This plate closes the core of a small quadcopter from above and carries its flight controller. Datum: centre of the speed controller below; x right, y aft.

It rests on four arms, 5 mm thick and on edge, with roots at (±18, -30.2), pointing 25° forward of the x axis, and (±17.4, 28.4), pointing 40° aft. Each arm has a 3 mm long tenon centred 6.6 inboard of its root point and a heel face 5 outboard; both pass through the plate. M3 screws come up 5.8 to each side of every root point and take nuts on top, 500 N each.

The flight controller has M2 holes on a 20 mm square, centred at y = 5. An eight-wire lead with a 10 mm wide plug comes straight up at the origin and must not chafe; a rubber edge strip for 2 mm sheet is available. An arm puts up to 155 N into the plate's plane. We need 150 a year.

I use 2 mm 7075-T6 sheet, which suits the edge strip and carries the arms' forces in its plane. The nuts sit on top, so the eight M3 holes are plain, 3.2 mm, and the whole plate is drilled and routed in one set-up.

Each arm gets a closed mortise for its tenon and an open notch for its heel, both 5.1 mm wide, with corner reliefs of 0.8 mm radius so that the arm seats square. The tenon locks the arm in line and the notch holds it against turning.

At the origin a six-sided window, 13.6 x 9.2 mm across its rounded corners, lets the plug through and leaves room for the edge strip. It is the only window. The M2 holes are 2.2 mm, on the 20 mm square at y = 5, with a second square at y = -10. The plate is about 56 mm wide and 78 mm long.

CAD program (build123d, mm):

```python
"""Top plate."""

from build123d import *

PLATE_T = 2
ARM_T = 5  # set to the sheet as measured: every slot follows it
PLAY = 0.1  # of a slot on its tenon
RELIEF_R = 0.8  # corner reliefs for a 1.5 cutter
M3_HOLE = 3.2
M2_HOLE = 2.2
NOSE_Y, BROW_Y, TAIL_Y = -35.3, -39.5, 33.3
NOSE_HALF, WAIST_HALF = 7.3, 17.7
CORE_HALF = [(NOSE_HALF, NOSE_Y, 3), (12, BROW_Y, 4), (23.3, BROW_Y, 4), (28.4, -28, 5), (24.3, -17.3, 6), (19.3, -12, 6),
             (WAIST_HALF, -7, 8), (WAIST_HALF, 5.8, 4), (27.8, 30.2, 2), (20.7, 38.7, 2.5), (10, 36.9, 4), (5, TAIL_Y, 3)]
WINDOW_W = 14.4
WINDOW_FLAT = 5.6
WINDOW_L = 9.2
WINDOW_R = 1
FC_PATTERN = 20  # standard stack pattern, M2
FC_Y, SPARE_FC_Y = 5, -10
FRONT = (18, -30.2, -25, 90.5)
REAR = (17.4, 28.4, 40, 108.5)
ROOT_SCREW = 5.8  # to each side of the arm
TENON_X, TENON_L = -6.6, 3
HEEL_X, HEEL_END = 5, 8.7


def arm_place(arm, hand):
    """The root of an arm; hand is 1 on the right and -1 on the left."""
    x, y, sweep, _ = arm
    return Location((hand * x, y, 0), sweep if hand > 0 else 180 - sweep)


def spot(place, x, y=0, z=0):
    return tuple((place * Pos(x, y, z)).position)


CORNERS = [(arm_place(arm, hand), arm[3], hand * way) for arm, way in ((FRONT, 1), (REAR, -1)) for hand in (1, -1)]
FRONT_ROOTS, REAR_ROOTS = CORNERS[:2], CORNERS[2:]
SHORT_SCREWS = [spot(root, 0, way * side * ROOT_SCREW)[:2] for roots, way in ((FRONT_ROOTS, -1), (REAR_ROOTS, 1)) for root, _, side in roots]
LONG_SCREWS = [spot(root, 0, way * side * ROOT_SCREW)[:2] for roots, way in ((FRONT_ROOTS, 1), (REAR_ROOTS, -1)) for root, _, side in roots]


def square(pitch, y=0):
    return [(i * pitch / 2, y + j * pitch / 2) for i in (1, -1) for j in (1, -1)]


FC_HOLES = square(FC_PATTERN, FC_Y) + square(FC_PATTERN, SPARE_FC_Y)


def outline(points):
    """A polygon through (x, y) or (x, y, corner radius)."""
    corners = [p[:2] for p in points]
    if sum(a[0] * b[1] - a[1] * b[0] for a, b in zip(corners, corners[1:] + corners[:1])) < 0:
        corners.reverse()
    with BuildSketch(mode=Mode.PRIVATE) as shape:
        Polygon(*corners, align=None)
        for x, y, radius in (p for p in points if len(p) == 3):
            fillet(shape.vertices().sort_by_distance((x, y, 0))[0], radius)
    return shape.sketch


def both_sides(half):
    return half + [(-x, *rest) for x, *rest in reversed(half) if x]


def window_sketch():
    return outline(both_sides([(WINDOW_FLAT / 2, -WINDOW_L / 2, WINDOW_R), (WINDOW_W / 2, 0, WINDOW_R), (WINDOW_FLAT / 2, WINDOW_L / 2, WINDOW_R)]))


def core_sketch(windows):
    """The plate's outline with its windows, and a mortise and an open notch for each arm."""
    slot_w, slot_l = ARM_T + PLAY, TENON_L + PLAY
    notch_x = HEEL_X - PLAY / 2
    window, blank = window_sketch(), outline(both_sides(CORE_HALF))
    with BuildSketch(mode=Mode.PRIVATE) as shape:
        add(blank)
        with Locations([(0, y) for y in windows]):
            add(window, mode=Mode.SUBTRACT)
        for root, _, side in CORNERS:
            with Locations(root * Pos(notch_x, 0)):
                Rectangle(2 * HEEL_END, slot_w, align=(Align.MIN, Align.CENTER), mode=Mode.SUBTRACT)
                with Locations((RELIEF_R, slot_w / 2), (RELIEF_R, -slot_w / 2)):
                    Circle(RELIEF_R, mode=Mode.SUBTRACT)
            with Locations(root * Pos(TENON_X, 0)):
                Rectangle(slot_l, slot_w, mode=Mode.SUBTRACT)
                reliefs = [(RELIEF_R - slot_l / 2, slot_w / 2), (slot_l / 2, slot_w / 2 - RELIEF_R)]
                with Locations([(k * x, k * side * y) for x, y in reliefs for k in (1, -1)]):
                    Circle(RELIEF_R, mode=Mode.SUBTRACT)
    return shape.sketch


blank = core_sketch((0,))
with BuildPart() as plate:
    extrude(blank, PLATE_T, dir=(0, 0, 1))
    with Locations(SHORT_SCREWS + LONG_SCREWS):
        Hole(M3_HOLE / 2)
    with Locations(FC_HOLES):
        Hole(M2_HOLE / 2)

result = plate.part
```
